Two M10 hex screws, 36 mm apart, hold a cast aluminium guard to a robot arm. Each is tightened to 25 kN. The head is 16 mm across and the hole in the casting 11 mm, which is too much pressure for the casting's painted skin.

Design something to go under the two heads. It lies on a flat face 100 mm long and at least 41 mm high; the holes' line runs 18 mm below the upper edge, and the pair is centred along the length. The screws allow 3 to 4 mm of extra thickness.

It is exposed to overspray, solvent and hands. There are two such places on each robot, so 800 a year.

The head is 16 mm across its flats, but its bearing face is only 14.6 mm. Under a bare head the casting bears 25,000 N on a ring from 11 to 14.6 mm, 72 mm², or about 345 MPa. Three millimetres of steel spread that to a ring of about 20.6 mm, 238 mm² and 105 MPa, which cast aluminium stands.

One strap under both heads does this better than two loose washers: it can't turn, and there is one piece to handle. It measures 72 by 26 mm, so the 20.6 mm ring fits within its width and 18 mm of length remains beyond each hole centre. The holes are 11 mm.

It is a flat blank, so it is laser-cut from DC01 sheet. The corners have a 3 mm radius and tumbling breaks the edges, since hands reach it. Paint keeps off the rust.

The part in CadQuery (millimetres):

```python
"""Hood strap. The origin is midway between the holes, on the side of the screws' heads; the strap lies on the guard at z = -3."""

import cadquery as cq

CLEAR = {3: 3.4, 4: 4.5, 5: 5.5, 6: 6.6, 8: 9, 10: 11, 12: 13.5, 16: 17.5}
STRAP_T = 3

result = (
    cq.Workplane("XY")
    .workplane(offset=-STRAP_T)
    .rect(72, 26)
    .extrude(STRAP_T)
    .edges("|Z")
    .fillet(3)
    .faces(">Z")
    .workplane(origin=(0, 0, 0))
    .pushPoints([(-18, 0), (18, 0)])
    .hole(CLEAR[10])
)
```
